Fuses deep in a robot's hull must be changed by hand through a hatch, so this stand lifts them level with a step in the battery beside it, 112 mm above the mounting plate. From the stand's centre, x across and y along, the plate offers M4 threads at x ±20, y ±143. A converter 120 mm long and 40 mm high stays in place underneath, almost centred along y, and a contactor begins at y 156. On top go a main fuse holder, with M4 screws at x ±23, y −55 and −5, and three small units, each with two at x ±20, at y −96, 52 and 99. All are screwed from above. Forty a year are wanted.

The units need a table with free space below, and one strip of sheet bent four times gives table, legs and feet without a weld. It is 3 mm 5052-H32, which takes the 4 mm inner bends.

The top is 114 mm up, level with the battery's step within 2 mm. The legs stand 246 mm apart inside, so the converter and the plugs at its ends fit between them. At 62 mm wide, the top keeps 8 mm from the centres of the main fuse's screw holes to the edge, which leaves 5.3 mm of sheet beside each hole.

The feet turn outward by 26 mm, so their screws can be reached from above with everything fitted. Their tips end 4 mm short of the contactor.

A nut under the top could not be held from the hatch. The ten holes there are therefore 5.4 mm, for M4 nuts pressed into the sheet.

The part in CadQuery (millimetres):

```python
"""Fuse bridge."""

import cadquery as cq


def corners(w, h):
    return [(u, v) for u in (-w / 2, w / 2) for v in (-h / 2, h / 2)]


def symmetric(half):
    """One half of an outline, completed by its mirror image."""
    return half + [(-u, v) for u, v in reversed(half)]


CLEAR = {3: 3.4, 4: 4.5, 5: 5.5, 6: 6.6, 8: 9, 10: 11, 12: 13.5, 16: 18}
SHEET, BEND_R = 3, 4
NUT_HOLE = {3: 4.25, 4: 5.4, 5: 6.4, 6: 8.8}  # for self-clinching blind nuts
FUSE_SCREWS = corners(46, 50)
BRIDGE_W = 62
BRIDGE_L = 252
BRIDGE_H = 114
BRIDGE_FOOT = 26
BRIDGE_SCREWS = corners(40, BRIDGE_L + 34)
CHARGE_FUSE_Y, FUSE_Y, POST_Y, AUX_FUSE_Y = -96, -30, 52, 99
AUX_FUSE_SCREWS = [(0, -20), (0, 20)]


def edges_at(body, spots):
    """The edges along x that pass through (|y|, z)."""
    return body.edges("|X").filter(
        lambda e: any(
            abs(abs(e.Center().y) - y) < 0.01 and abs(e.Center().z - z) < 0.01
            for y, z in spots
        )
    )


def shifted(spots, x, y):
    return [(u + x, v + y) for u, v in spots]


BRIDGE_NUTS = shifted(FUSE_SCREWS, 0, FUSE_Y) + [
    (v, y) for y in (CHARGE_FUSE_Y, POST_Y, AUX_FUSE_Y) for u, v in AUX_FUSE_SCREWS
]

side, end = BRIDGE_L / 2, BRIDGE_L / 2 + BRIDGE_FOOT
leg, under = side - SHEET, BRIDGE_H - SHEET

bridge = (
    cq.Workplane("YZ")
    .polyline(
        symmetric([(-end, 0), (-leg, 0), (-leg, under)])
        + symmetric([(end, SHEET), (side, SHEET), (side, BRIDGE_H)])
    )
    .close()
    .extrude(BRIDGE_W / 2, both=True)
)

# inside and outside of the bends
bridge = edges_at(bridge, [(side, SHEET), (leg, under)]).fillet(BEND_R)
bridge = edges_at(bridge, [(leg, 0), (side, BRIDGE_H)]).fillet(BEND_R + SHEET)

screw_holes = (
    cq.Workplane("XY")
    .pushPoints(BRIDGE_SCREWS)
    .circle(CLEAR[4] / 2)
    .extrude(SHEET)
)
nut_holes = (
    cq.Workplane("XY", origin=(0, 0, under))
    .pushPoints(BRIDGE_NUTS)
    .circle(NUT_HOLE[4] / 2)
    .extrude(SHEET)
)

result = bridge.cut(screw_holes).cut(nut_holes)
```
